A thruster with a round aluminium can of 64 mm has to be held on an underwater vehicle by a part that stands in its own jet, which fills the ring from the can out to 118 mm diameter. The mounting face is flat, parallel to the can's axis and 70.5 mm from it, and two M6 screws come through it, 18 mm apart along the axis; thrust is 105 N either way. Opposite that face, midway between the two screws along the axis, the can has a dimple, 4.1 mm wide and 2.5 mm deep, for locating it. The mounting may be plastic, so the part must share the thruster's zinc anode; 120 a year, salt water.

Whatever stands in the jet costs thrust, so the clamp is a thin band on a narrow pylon. The band is 4 mm thick and 32 mm long; the pylon is 16 mm wide. Together with the pinch lug they cover about a fifth of the jet's ring. The outer edges are rounded to 3 mm. The foot widens to 36 mm only from the jet's edge on, about 59 mm off the axis.

Thrust bends the pylon with 105 N × 70.5 mm = 7.4 N m. Its section, 32 mm deep along the thrust, sees under 3 MPa, so it could hardly be too weak; the depth is there for the two screws and for grip.

I mill it from 6061 plate and anodise it. The slit is cut last, so the bore stays round until then. One M5 screw closes the band. An M4 set screw enters the can's dimple: it fixes the angle, stops the can from sliding, and bites through the coating to connect clamp and anode.

The model, in build123d:

```python
"""Thruster clamp. Its edges are rounded for the jet. A set screw enters a dimple in the can: it clocks the thruster, and bonds the clamp to its anode."""

from math import hypot
from build123d import *

SIDES = (-1, 1)
CLEAR = {3: 3.4, 4: 4.5, 5: 5.5, 6: 6.6, 8: 9, 10: 11}  # ISO 273 clearance holes
PITCH = {3: 0.5, 4: 0.7, 5: 0.8, 6: 1, 8: 1.25, 10: 1.5, 16: 2}  # ISO 261 coarse
LEAD = 0.5
SHEET = 15
DECK_Z, ROOF_Z = 385, 580
DECK_UNDER, DECK_TOP, ROOF_UNDER, ROOF_TOP = (z + s * SHEET / 2 for z in (DECK_Z, ROOF_Z) for s in SIDES)
CAN_D = 64
SURGE_Z = 502
BAND_WALL, BAND_L, BAND_EDGE, BAND_LUG, PYLON_W, PYLON_FOOT, PYLON_SCREW, PYLON_REACH = 4, 32, 3, (10, 12), 16, (36, 7), 9, ROOF_UNDER - SURGE_Z
CLAMP_SLIT = 2
CLAMP_BLEND = 5
CLAMP_THREAD_L = 18
PORT = (1, 0, 0)
STARBOARD = (-1, 0, 0)
HANGING = (Align.CENTER, Align.CENTER, Align.MAX)


def place(point, z, x=None):
    """A place at point with its z axis, and its x axis if that matters, along the given ways."""
    return Location(Plane(point, x_dir=x, z_dir=z))


CLAMP_SET_SCREW = place((-CAN_D / 2 - BAND_WALL, 0, 0), STARBOARD)
BAND_SCREW = place((-BAND_LUG[0], -CAN_D / 2 - BAND_WALL - BAND_LUG[1] / 2 - LEAD, 0), STARBOARD)
PYLON_HOLES = [place((PYLON_REACH, 0, s * PYLON_SCREW), PORT) for s in SIDES]


def outline(corners, plane=Plane.XY):
    """A closed sketch through corners (u, v) or (u, v, radius)."""
    with BuildSketch() as sketch:
        with BuildLine():
            Polyline([c[:2] for c in corners], close=True)
        make_face()
        for u, v, radius in (c for c in corners if len(c) > 2):
            fillet(sketch.vertices().sort_by_distance((u, v, 0))[0], radius)
    face = sketch.face()
    return plane * (face if face.normal_at().Z > 0 else -face)


def holes(places, d, depth):
    """Cuts a hole down each place's z axis into the piece being built."""
    with Locations(*places):
        Cylinder(d / 2, depth, align=HANGING, mode=Mode.SUBTRACT)


def tapped(places, thread, depth):
    """Blind tapped holes, drilled two pitches deeper."""
    holes(places, thread, depth)
    holes(places, round(thread - PITCH[thread], 1), depth + 2 * PITCH[thread])


def band_outline():
    """The thruster clamp's outline: band, pinch lug, pylon and foot."""
    ring, (lug_half, lug_out), (foot, high) = CAN_D / 2 + BAND_WALL, BAND_LUG, PYLON_FOOT
    half = [(0, PYLON_W / 2), (PYLON_REACH - high, PYLON_W / 2, CLAMP_BLEND), (PYLON_REACH - high, foot / 2), (PYLON_REACH, foot / 2)]
    with BuildSketch() as sketch:
        Circle(ring)
        add(outline(half + [(c[0], -c[1], *c[2:]) for c in reversed(half)]))
        Rectangle(2 * lug_half, ring + lug_out, align=(Align.CENTER, Align.MAX))
        fillet(sketch.vertices().filter_by(lambda v: abs(hypot(v.X, v.Y) - ring) < 0.01), CLAMP_BLEND)
    return sketch.sketch


with BuildPart() as clamp:
    extrude(band_outline(), BAND_L / 2, both=True)
    fillet(clamp.edges().filter_by(Plane.XY), BAND_EDGE)
    Cylinder(CAN_D / 2, BAND_L, mode=Mode.SUBTRACT)
    Box(CLAMP_SLIT, CAN_D, BAND_L, align=(Align.CENTER, Align.MAX, Align.CENTER), mode=Mode.SUBTRACT)
    tapped(PYLON_HOLES, 6, CLAMP_THREAD_L)
    holes([BAND_SCREW], 5, 2 * BAND_LUG[0])
    holes([BAND_SCREW], CLEAR[5], BAND_LUG[0])
    holes([CLAMP_SET_SCREW], 4, 2 * BAND_WALL)

result = clamp.part
```
